A ball bearing sits in the hub of a motor's front bracket, and something must keep its outer ring from moving rearward. Take the hub's rear face as datum.

The ring is 100 mm outside and stands 0.15 proud of that face. Inside 83.5 diameter the bearing has its rubber seal, which must not be touched. The hub offers four M5 threads, 14 deep, on radius 57, a quarter turn apart. The motor's winding begins 9.6 mm behind the datum, and the frame's bore round it is 163.

With the shaft pointing up, 588 N of axial load and 130 N of rotor weight push on the ring: about 720 N. The place is dry, but parts may lie in store for months. 3,000 a year.

A flat ring does all of this, so it is laser-cut from S355 plate and needs no tool. Zinc plating keeps it from rusting in store.

Depth settles the thickness. The plate rests on the bearing, 0.15 above the hub. With 4 mm of plate and a 5 mm M5 screw head the stack ends at 9.15, inside the 9.6 available.

The bore is 88 mm. That stays 2.25 mm per side clear of the bearing's seal and still covers most of the outer ring's face. The outside is 130, which leaves 5.25 mm of steel beyond each 5.5 mm screw hole. Because the ring stands proud, tightening the screws always clamps the bearing before the plate can meet the hub. At 720 N each screw's share is 180 N, which is little for an M5.

The model, in OpenSCAD:

```openscad
// Bearing keeper. z = 0 is its face on the bearing, 0.15 behind the hub's rear face; z runs rearward.

$fn = 192;

KEEPER_D = 130;
KEEPER_BORE = 88;
KEEPER_T = 4;
KEEPER_R = 57;
KEEPER_SCREW_CLEAR = 5.5;   // M5

DIAGONALS = [45 : 90 : 315];

eps = 0.01;


module annulus(bore, outside) {
    difference() {
        circle(d = outside);
        circle(d = bore);
    }
}


difference() {
    linear_extrude(KEEPER_T)
        annulus(KEEPER_BORE, KEEPER_D);
    for (a = DIAGONALS)
        rotate([0, 0, a])
            translate([KEEPER_R, 0, -eps])
                cylinder(d = KEEPER_SCREW_CLEAR, h = KEEPER_T + 2 * eps);
}
```
